A small instrument case sits on rubber buffers on top of a generator. Its hood, already designed, forms the two sides and the roof. The bottom and the back are still missing.

Datum: the middle of the case's lower front edge.

- Hood: 1.5 mm steel, 301 mm wide inside, 240 mm deep, with the roof's underside 178.5 mm up. The joint to it is permanent.
- The front stays open for the instrument panel.
- Four buffers with M6 studs stand 120 mm to each side, 40 and 200 mm back.
- Wires come up through a rubber sleeve made for a 32 mm hole, 150 mm back on the centreline.
- The complete case weighs about 6 kg and shakes with the engine.
- 60 a year.

Bottom and back can be one piece with a single bend, which saves a weld along the lower rear edge and stiffens the floor where the rear buffers push.

The sheet is DC01, 1.52 mm, matched to the hood so that the weld doesn't burn through either. It is laser-cut with all its holes and then folded once.

The piece is 300.4 mm wide, 0.6 mm less than the room between the hood's sides. At the room's full width it would have no play there and jam in a hood folded slightly narrow; the welds close the 0.3 mm left on each side. The floor is 240 mm deep. The back rises to 177 mm, about 1.5 mm short of the roof, so its square corners clear the hood's inside bends, of 1.5 mm radius, and the gap can be welded.

Holes of 6.6 mm take the four M6 studs. At rest the floor carries only 15 N at each buffer, 30 mm from a welded side. If a jolt makes that five times as much, 75 N bends a strip 60 mm wide to about 100 MPa, and DC01 holds at least 140 MPa. Steady shaking is harder on the welds along the sides: over millions of swings they last to only about 20 MPa each way, which the case's weight reaches at 1 g. Whether the floor can do without ribs is therefore open until the shaking is measured on a running set; above 1 g it needs a rib 10 mm high beside each pair of buffers, welded across from side to side. The model has no ribs yet. The 32 mm hole holds the wire sleeve, whose rubber also covers the cut edge.

The model, in OpenSCAD:

```openscad
// Meter floor.

$fn = 96;

T15 = 1.52;
CLEAR_6 = 6.6;  // clearance hole
BOTH = [-1, 1];
eps = 0.01;

METER_W = 304;
METER_H = 180;
METER_D = 240;
METER_FEET = [for (s = BOTH, y = [40, 200]) [s * 120, y]];
METER_INLET = [0, 150];  // for the wires
INLET_HOLE = 32;
SIDE_GAP = 0.3;  // to each side of the hood; the weld closes it

w = METER_W / 2 - T15 - SIDE_GAP;

function arc(centre, radius, start, end, steps = 24) =
    [for (i = [0 : steps])
        let (a = start + (end - start) * i / steps)
        centre + radius * [cos(a), sin(a)]];

// The section of a sheet bent up at its far end, with its outer faces at y = 0 and x = depth.
module folded(depth, height, thickness, radius) {
    outer = radius + thickness;
    centre = [depth - outer, outer];
    polygon(concat(
        [[0, 0]],
        arc(centre, outer, -90, 0),
        [[depth, height], [depth - thickness, height]],
        arc(centre, radius, 0, -90),
        [[0, thickness]]
    ));
}

module drilled(places, diameter, depth) {
    for (p = places)
        translate([p[0], p[1], -eps])
            cylinder(d = diameter, h = depth + 2 * eps);
}

difference() {
    translate([-w, 0, 0])
        rotate([90, 0, 90])
            linear_extrude(height = 2 * w)
                folded(METER_D, METER_H - 2 * T15, T15, T15);
    drilled(METER_FEET, CLEAR_6, T15);
    drilled([METER_INLET], INLET_HOLE, T15);
}
```
